Behind the rear frame of a flying-wing drone, the upper and lower skins run together to the trailing edge. This part fills the port side between them and holds both 0.4 mm faces flat; the upper one gets 40 K hotter than the structure and must hold 7.5 MPa, the lower one 1.5 MPa. Distances are outboard from the centreline and aft from the rear frame's rear face. The tail block ends at 27 outboard, and the oblique wing-root rib lies near 413 at the core's front corner. A boom rib at 348 to 359 reaches 59 aft. Between these two ribs a spar socket bounds the room in front, from 3 ahead at 361 outboard to 20 aft at 413. Further inboard, the tail core, which lines the belly under the avionics, bounds it: its edge runs aft at 171.6 outboard from the frame to 42.2 aft, then inward to 139.6, on to 125.6 at 79.2 aft, and from there back to the aft frame. This frame reaches 125 outboard and ends 126 aft, and the hatch's ledge ends 141 aft. A flat harness, 22 mm wide, comes through the frame at 322 outboard, turns inboard 25 aft and runs to 150; its top lies 8 above the trailing edge. It is already in place when this part is lowered in. We build 200 aircraft a year.

Because the harness is there first, every groove has to open downward. The core is moulded in rigid polyurethane foam, fits from face to face and is bonded to both skins.

Deep ribs, 3.1 mm thick, run spanwise every 32 mm. Between them, under the upper face only, lie short ribs 6 mm deep. The hot face thus has 12.9 mm clear, where a 0.4 mm ASA skin holds 7.5 MPa; the cooler lower face has 28.9 mm and holds 1.5 MPa. Cross ribs every 107 mm tie them together.

The harness groove is 23 mm wide at its roof and widens downward at 3°, for the mould and for an easy drop over the leads. A slot clears the boom rib. Measured fore and aft, the core stops at least 12 mm short of the trailing edge, where the skins are bonded to each other.

The part in CadQuery (millimetres):

```python
"""Port rear core. x runs outboard from the centreline, y aft and z up; the rear frame's rear face is at y = 91.4."""

import math
import cadquery as cq

HALF_SPAN = 1345
SWEEP = 25  # leading edge
APEX_Y = -347  # where the swept leading edges would meet
TAIL_X, NOTCH_X, ROOT_X, BEND_X, CAP_X = 83, 170, 370, 978, 1316  # corners of the trailing edge; start of the tip cap
TAIL = [(TAIL_X, 317, 234), (NOTCH_X, 208, 240), (ROOT_X, 211, 240), (BEND_X, 350, 260), (HALF_SPAN, 446, 221)]  # x, y, z
TAIL_BULGE, TAIL_SAG = 15, 7
WING = [(ROOT_X, 255, 0.11, 0.2), (BEND_X, 259, 0.11, 0.17), (CAP_X, 214, 0.09, 0), (HALF_SPAN, 210, 0.09, 0)]
REFLEX = 0.75  # share of the chord at which the camber turns; with the washout, the wing trims at cruise with neutral elevons
BODY = [(0, -312, 219, 1, 1), (50, -308, 222, 1, 0.93), (105, -295, 229, 1, 0.7), (140, -281, 235, 0.56, 0.44), (175, -264, 241, 0.13, 0.22),
        (210, -247, 246, 0.01, 0.09), (260, -224, 251, 0, 0.02), (320, -197, 254, 0, 0), (ROOT_X, APEX_Y + ROOT_X * math.tan(math.radians(SWEEP)), 255, 0, 0)]
BELLY_Z, BELLY_FRONT, BELLY_REAR = 172, -120, 95  # the flat round the payload bay
CROWN_Y, CROWN_Z = -50, 340
# a flat in the lower skin for each belly panel; z points in
LAND = cq.Location((261, -5, 229.4)) * cq.Location((0, 0, 0), (1, 0, 0), -1) * cq.Location((0, 0, 0), (0, 1, 0), -3.5)
LAND_SIZE, LAND_FADE, LAND_MIDDLE, LAND_NORMAL = (112, 138), (26, 40), LAND.toTuple()[0], cq.Plane(LAND).zDir.toTuple()
SKIN = 0.4
TAIL_T = 0.85  # half thickness of the section at its tail, before the two faces close on each other
BOND = 0.15  # glue line
FIT = SKIN + BOND  # ribs and frames lie this far inside the outer surface
JOINT_X = 516
JOINT_ANGLE = 24
JOINT_Y = APEX_Y + JOINT_X * math.tan(math.radians(SWEEP))
JOINT = cq.Location((JOINT_X, JOINT_Y, 0), (0, 0, 1), JOINT_ANGLE)  # x out along the spars, y aft along the joint
UPPER, LOWER = 1, -1


def row_before(rows, x):
    return min(max(sum(r[0] <= x for r in rows) - 1, 0), len(rows) - 2)


def straight(rows, column, x):
    i = row_before(rows, x)
    a, b = rows[i], rows[i + 1]
    return a[column] + (b[column] - a[column]) * (x - a[0]) / (b[0] - a[0])


def faired(rows, column, x):
    """A curve through the rows that starts level and never overshoots them."""
    rates = [(b[column] - a[column]) / (b[0] - a[0]) for a, b in zip(rows, rows[1:])]
    slopes = [0, *(2 * p * q / (p + q) if p * q > 0 else 0 for p, q in zip(rates, rates[1:])), rates[-1]]
    i = row_before(rows, x)
    step = rows[i + 1][0] - rows[i][0]
    t = (x - rows[i][0]) / step
    return (1 - t) ** 2 * ((1 + 2 * t) * rows[i][column] + t * step * slopes[i]) + t * t * ((3 - 2 * t) * rows[i + 1][column] + (t - 1) * step * slopes[i + 1])


def chord_line(x):
    """y and z of the leading edge, then of the trailing edge."""
    x = abs(x)
    nose = (faired(BODY, 1, x), faired(BODY, 2, x)) if x < ROOT_X else (APEX_Y + x * math.tan(math.radians(SWEEP)), straight(WING, 1, x))
    bow = 1 - (x / TAIL_X) ** 2
    tail = (TAIL[0][1] + TAIL_BULGE * bow, TAIL[0][2] - TAIL_SAG * bow) if x < TAIL_X else (straight(TAIL, 1, x), straight(TAIL, 2, x))
    return (*nose, *tail)


def naca(t):
    """Half thickness of a NACA four-digit section of unit chord and thickness."""
    return 5 * (0.2969 * math.sqrt(t) - 0.126 * t - 0.3516 * t ** 2 + 0.2843 * t ** 3 - 0.1036 * t ** 4)


def flattened(x, y, z):
    """The height z of the lower surface, blended into the panel's flat."""
    (x0, y0, z0), normal, share = LAND_MIDDLE, LAND_NORMAL, 1
    for off, size, fade in zip((x - x0, y - y0), LAND_SIZE, LAND_FADE):
        share *= (1 + math.cos(math.pi * min(max((abs(off) - size / 2) / fade, 0), 1))) / 2
    return z + share * (z0 - (normal[0] * (x - x0) + normal[1] * (y - y0)) / normal[2] - z)


def contour(x, t, side):
    """y and z of the outer surface at the share t of the chord: a reflexed aerofoil, blended into belly and back."""
    x = abs(x)
    y0, z0, y1, z1 = chord_line(x)
    y, edge, z0 = y0 + (y1 - y0) * t, side * (TAIL_T - (TAIL_T - SKIN - BOND / 3) * t ** 24), z0 + side * BOND / 3
    thickness, camber = (straight(WING, k, max(x, ROOT_X)) for k in (2, 3))
    z = z0 + (z1 + edge - z0) * t + (y1 - y0) * (camber * t * (1 - t) * (REFLEX - t) + side * thickness * naca(t))
    if x >= ROOT_X:
        return y, z
    if side == LOWER:
        fore = min(max((BELLY_FRONT - y) / (BELLY_FRONT - y0), 0), 1) if y0 < BELLY_FRONT else 0
        aft = max((y - BELLY_REAR) / (y1 - BELLY_REAR), 0)
        keel = BELLY_Z + (z0 - BELLY_Z) * (1 - math.sqrt(1 - fore ** 2) + fore ** 2) / 2 + (z1 + edge - BELLY_Z) * aft ** 1.5
        return y, flattened(x, y, z + faired(BODY, 3, x) * (keel - z))
    fore, aft = min(max((CROWN_Y - y) / (CROWN_Y - y0), 0), 1), max((y - CROWN_Y) / (y1 - CROWN_Y), 0)
    crown = CROWN_Z - (CROWN_Z - z0) * (1 - (1 - fore ** 2) ** 0.7) - (CROWN_Z - z1 - edge) * aft ** 2 * (1.9 - 0.9 * aft)
    return y, z + faired(BODY, 4, x) * (crown - z)


def surface(x, y, side, depth=0.0):
    """Height of the upper or lower surface, or of the face that lies depth inside it."""
    def outer(x, y):
        y0, _, y1, _ = chord_line(x)
        return contour(x, min(max((y - y0) / (y1 - y0), 0), 1), side)[1]
    return outer(x, y) - side * depth * math.hypot(1, outer(x + 0.5, y) - outer(x - 0.5, y), outer(x, y + 0.5) - outer(x, y - 0.5))


def profile(x, side, depth=0.0, steps=28):
    """Points on one side of the section at x, from nose to tail, depth inside the outer surface."""
    points = []
    for k in range(steps + 1):
        t = (1 - math.cos(math.pi * k / steps)) / 2
        before, here, after = (cq.Vector(x, *contour(x, min(max(t + d, 0), 1), side)) for d in (-1e-4, 0, 1e-4))
        if k == 0:
            inward = cq.Vector(0, 1, 0)
        elif k == steps:
            inward = cq.Vector(0, 0, -side)
        else:
            inward = (after - before).cross(cq.Vector(side, 0, 0)).normalized()
        spanwise = cq.Vector(0, *contour(x + 0.5, t, side)) - cq.Vector(0, *contour(x - 0.5, t, side))
        points.append(here + inward * (depth * (1 if k == steps else math.hypot(1, spanwise.dot(inward)))))
    return points


BAYS = (25, TAIL_X, NOTCH_X, 205, 317, 343, ROOT_X, 680, BEND_X)  # the skin is lofted bay by bay


def spanwise_loft(section, x0, x1):
    """One solid through section(x), creased where the trailing edge has a corner."""
    corners = [x0, *sorted(s * c for c in BAYS for s in (-1, 1) if x0 < s * c < x1), x1]
    faces = []
    for a, b in zip(corners, corners[1:]):
        count = 4 if a >= ROOT_X or b <= -ROOT_X else max(round((b - a) / 11), 4)
        bay = cq.Solid.makeLoft([section(a + (b - a) * k / count) for k in range(count + 1)])
        creases = [x for x in (a, b) if x0 < x < x1]
        faces += [f for f in bay.Faces() if not any(all(abs(v.X - x) < 1e-3 for v in f.Vertices()) for x in creases)]
    return cq.Solid.makeSolid(cq.Shell.makeShell(faces)).fix()


def room(x0, x1, depth=FIT, short=3):
    """All that lies more than depth inside the outer surface; short is the number of profile points left off at the thin trailing edge."""
    def section(x):
        top, bottom = (profile(x, side, depth)[:-short] for side in (UPPER, LOWER))
        points = [*top[:0:-1], (top[0] + bottom[0]) * 0.5, *bottom[1:]]
        round_nose = cq.Edge.makeSpline(points, parameters=list(range(len(points))))
        return cq.Wire.assembleEdges([round_nose, cq.Edge.makeLine(bottom[-1], top[-1])])
    return spanwise_loft(section, x0, x1)


TALL = (150, 360)  # clears the body above and below


def outline(corners, radius):
    face = cq.Face.makeFromWires(cq.Wire.makePolygon([cq.Vector(*c) for c in corners], close=True))
    return face.fillet2D(radius, face.Vertices())


def offset(plan, amount):
    return cq.Face.makeFromWires(plan.outerWire().offset2D(amount)[0])


REAR_SPAR_Y = 235  # along the joint
REAR_SOCKET = (10, 12)  # high and wide: the rear spar floats fore and aft in it
ROOT_RIB = 3.5
RIB_FACE = 0.7
BOARD = 2
BOOM_X = 354
TAIL_WINDOW = [(-14.5, 233), (14.5, 233), (14.5, 280), (25.5, 280), (25.5, 319), (-25.5, 319), (-25.5, 280), (-14.5, 280)]
WELL_RIM = 1.8  # the walls of the motor's well are bonded to the skin beside and behind the window
BOX_L = 102
BOX_PLAY = 0.7
BAY_Y = -14
BAY_REAR = BAY_Y + BOX_L + 2 * BOX_PLAY
FRAME_X = BOOM_X - 6 - BOND
AFT_Y = 215
AFT_X = 125
HATCH = [(-80, -283), (80, -283), (138, -245), (138, 110), (94, 224), (-94, 224), (-138, 110), (-138, -245)]
LEDGE = 8
BOOM_RIB_Y = (-156, 150)
LOOM, LOOM_SLOT = (322, 245), (26, 13)  # where the boom and wing leads pass the rear frame
LOOM_Y = 116
LOOM_GATHER = 150
CORE_RIB, CORE_PITCH, CROSS_PITCH, POCKET_R = 3.1, 16, 107, 2  # ribs along the span lie at this pitch under an upper face, and at twice this on a lower one
SHORT_RIB = 6  # depth of every second rib, in the cores that fill the section from face to face
CORE_TAIL = 14
CORE_R = 3
CORE_PLAY = 0.4
CORE_DRAFT = 0.5
GROOVE_DRAFT = 3
GROOVE_DEPTH = 50
TAIL_CORE_Y = BAY_REAR + BOARD + CORE_PLAY
RIB_SLOT = (FRAME_X - CORE_PLAY, BOOM_X + 7)
TAIL_SEAM = [(172, TAIL_CORE_Y), (172, 134), (140, 134), (AFT_X + 1, 171)]  # between the tail core and the rear core


def joint_xy(x, y):
    return (JOINT * cq.Location((x, y, 0))).toTuple()[0][:2]


def joint_crossing(x, y):
    """Where the line that runs along the spars at y of the joint reaches the aircraft's x."""
    turn = math.radians(JOINT_ANGLE)
    return x, JOINT_Y + y / math.cos(turn) + (x - JOINT_X) * math.tan(turn)


def before_tail(x, margin=CORE_TAIL):
    return x, chord_line(x)[2] - margin


def core_span(plan):
    box = plan.BoundingBox()
    return math.floor(box.xmin) - 15, min(math.ceil(box.xmax) + 15, HALF_SPAN)


def heights(plan):
    """Lowest point of the lower face and highest point of the upper face over the plan's edge."""
    edge = plan.outerWire().positions([k / 40 for k in range(40)])
    low = min(surface(p.x, p.y, LOWER, FIT) for p in edge)
    high = max(surface(p.x, p.y, UPPER, FIT) for p in edge)
    return math.floor(low) - 2, math.ceil(high) + 2


def drafted(plan, z):
    foot = plan.translate(cq.Vector(0, 0, z[0]))
    return cq.Workplane(obj=cq.Solid.extrudeLinear(foot, cq.Vector(0, 0, z[1] - z[0]), CORE_DRAFT))


def core_blank(plan):
    """The plan, drawn up with draft from under the core's lower face."""
    return drafted(plan, (heights(plan)[0] - 3, TALL[1] - 15))


def pocket_plans(plan, grid, pitch, rib=CORE_RIB):
    """Each pocket's row and plan. They lie on a grid, a rib apart, and are cut back to leave a rim that is a little over a rib thick."""
    low, high = heights(plan)
    rim = rib + (high - low) * math.tan(math.radians(CORE_DRAFT))
    inside = offset(plan, -round(rim, 1) - POCKET_R)
    box, size = inside.BoundingBox(), [p - rib - 2 * POCKET_R for p in pitch]
    columns = range(round((box.xmin - grid[0]) / pitch[0]), round((box.xmax - grid[0]) / pitch[0]) + 1)
    rows = range(round((box.ymin - grid[1]) / pitch[1]), round((box.ymax - grid[1]) / pitch[1]) + 1)
    plans = []
    for i in columns:
        for j in rows:
            x, y = grid[0] + i * pitch[0], grid[1] + j * pitch[1]
            cell = cq.Face.makeFromWires(cq.Workplane("XY", origin=(x, y, 0)).rect(*size).val())
            plans += [(y, offset(face, POCKET_R)) for face in inside.intersect(cell).clean().Faces() if face.Area() > 30]
    return plans


def coffer(row, plan):
    """A pocket between two deep ribs; a short rib spans it under the upper face."""
    box = plan.BoundingBox()
    pocket = drafted(plan, heights(plan))
    if min(row - box.ymin, box.ymax - row) > CORE_RIB / 2 + 2 * POCKET_R:
        stations = [box.xmin - 1 + (box.xmax - box.xmin + 2) * k / 4 for k in range(5)]
        short_rib = (
            cq.Workplane("XZ", origin=(0, row, 0))
            .spline([(x, surface(x, row, UPPER, FIT + SHORT_RIB)) for x in stations], parameters=list(range(5)))
            .lineTo(stations[-1], TALL[1])
            .lineTo(stations[0], TALL[1])
            .close()
            .extrude(CORE_RIB / 2, both=True)
        )
        pocket = pocket.cut(short_rib)
    return pocket


def recess(plan, roof):
    """A groove with a level top."""
    top = plan.translate(cq.Vector(0, 0, roof))
    return cq.Workplane(obj=cq.Solid.extrudeLinear(top, cq.Vector(0, 0, -GROOVE_DEPTH), -GROOVE_DRAFT))


def make_port_rear_core():
    """The body's trailing edge and tail, behind rear frame, hatch and aft frame; slotted for the boom rib, grooved for the loom."""
    (inner, outer), rib_tail, socket = RIB_SLOT, BOOM_RIB_Y[1] + CORE_PLAY, REAR_SPAR_Y + REAR_SOCKET[1] / 2 + 2
    block_x, frame, ledge, rib = TAIL_WINDOW[4][0] + WELL_RIM + CORE_PLAY, AFT_Y + BOARD + CORE_PLAY, HATCH[4][1] + LEDGE + 1, -RIB_FACE - ROOT_RIB - CORE_PLAY
    plan = outline([(inner, TAIL_CORE_Y), (inner, rib_tail), (outer, rib_tail), joint_crossing(outer, socket), joint_xy(rib, socket), before_tail(joint_xy(rib, 333)[0]),
                    (NOTCH_X - 5, TAIL[1][1] - CORE_TAIL), (TAIL_X, TAIL[0][1] - 22), before_tail(block_x, 22), (block_x, ledge), (HATCH[4][0] - 10, ledge), (HATCH[4][0] + 10, frame),
                    (TAIL_SEAM[-1][0], frame), *TAIL_SEAM[::-1]], CORE_R)
    half, start, front = LOOM_SLOT[0] / 2 - 1.5, LOOM_GATHER, BAY_REAR - 10
    way = outline([(start, LOOM_Y - half), (LOOM[0] - half, LOOM_Y - half), (LOOM[0] - half, front), (LOOM[0] + half, front), (LOOM[0] + half, LOOM_Y + half), (start, LOOM_Y + half)], 9)

    core = core_blank(plan)
    grid = (inner - CROSS_PITCH / 2 - CORE_RIB / 2, LOOM_Y - 1)
    for row, pocket in pocket_plans(plan, grid, (CROSS_PITCH, 2 * CORE_PITCH)):
        core = core.cut(coffer(row, pocket))
    # The groove is open below, so that the core drops over what lies in it.
    core = core.cut(recess(way, LOOM[1] + 3.3))
    return core.intersect(cq.Workplane(obj=room(*core_span(plan))))


result = make_port_rear_core()
```
